This member props up a cross bearer under a stone slab table from the foot of the end frame. Datum is the underside of the frame's base beam, at its inner side. That side is upright, and with a pad welded on top it offers a face from 0 to 58 mm high. The bearer's upright side is 1,065 mm further in and spans 630 to 680 mm. Both faces run at least 104 mm across the bench. The line between them climbs at 30 degrees.

With the heaviest slab hanging toward the front, the bearer presses down on the upper end with 4,200 N. Joints are permanent, slurry drips on it, and we make 24 a year.

The 4,200 N becomes 4,200 / sin 30° = 8,400 N along the brace. A 100 x 50 x 2.5 mm S235 tube takes that at 12 MPa, and at 1,230 mm long it is nowhere near buckling. What matters is how the ends land.

I lay the tube flat, 50 mm deep in the plane of the slope. Cut plumb, the end is then 50 / cos 30° = 58 mm high and fits the lower face. Set on edge it would be 115 mm high, and about half of each end would miss its face. The 100 mm width gives long welds along beam and bearer.

Both ends are sawn parallel, at 30 degrees to the square cut. At the top, the lowest 15 mm hangs below the bearer and finds no face there to weld to. A plain sawn end would leave the tube's mouth open about 12 mm high, and slurry that got in would run down to the welded lower end and rust the tube from inside, where no paint reaches. So a 100 x 15 x 3 mm steel strip on the brace's end closes the mouth under the bearer, welded all round to brace and bearer. Paint follows welding.

The part in OpenSCAD (millimetres):

```openscad
// Brace, drawn along z from the middle of its lower end, which sits 28.9 mm above the datum; x points up, square to the slope.

$fn = 96;
eps = 0.01;

TUBE_W = 100;
TUBE_H = 50;
TUBE_WALL = 2.5;
TUBE_R = 5;
BASE_X = 60;
BEARER_X = 1225;
BRACE_ANGLE = 30;
END_STRIP_H = 15;  // closes the mouth where the upper end hangs below the bearer
END_STRIP_T = 3;
BRACE_RUN = BEARER_X - TUBE_W / 2 - (BASE_X + TUBE_W / 2);
length = BRACE_RUN / cos(BRACE_ANGLE);

module rounded_rectangle(w, h, r) {
    offset(r = r) square([w - 2 * r, h - 2 * r], center = true);
}

module tube(w, h, wall, r, length) {
    linear_extrude(height = length)
        difference() {
            rounded_rectangle(w, h, r);
            rounded_rectangle(w - 2 * wall, h - 2 * wall, r - wall);
        }
}

// both ends stand plumb in the frame
module between_ends() {
    rise = TUBE_H * tan(BRACE_ANGLE);
    rotate([90, 0, 0])
        linear_extrude(height = 2 * TUBE_W, center = true)
            polygon([
                [-TUBE_H, -rise],
                [TUBE_H, rise],
                [TUBE_H, length + rise],
                [-TUBE_H, length - rise]
            ]);
}

module end_strip() {
    lowest = [-TUBE_H / 2, 0, length - TUBE_H / 2 * tan(BRACE_ANGLE)];  // edge of the upper end
    translate(lowest)
        rotate([0, -BRACE_ANGLE, 0])
            translate([0, -TUBE_W / 2, -eps])
                cube([END_STRIP_H, TUBE_W, END_STRIP_T + eps]);
}

union() {
    intersection() {
        translate([0, 0, -TUBE_H])
            tube(TUBE_H, TUBE_W, TUBE_WALL, TUBE_R, length + 2 * TUBE_H);
        between_ends();
    }
    end_strip();  // welded on, its top edge under the bearer
}
```
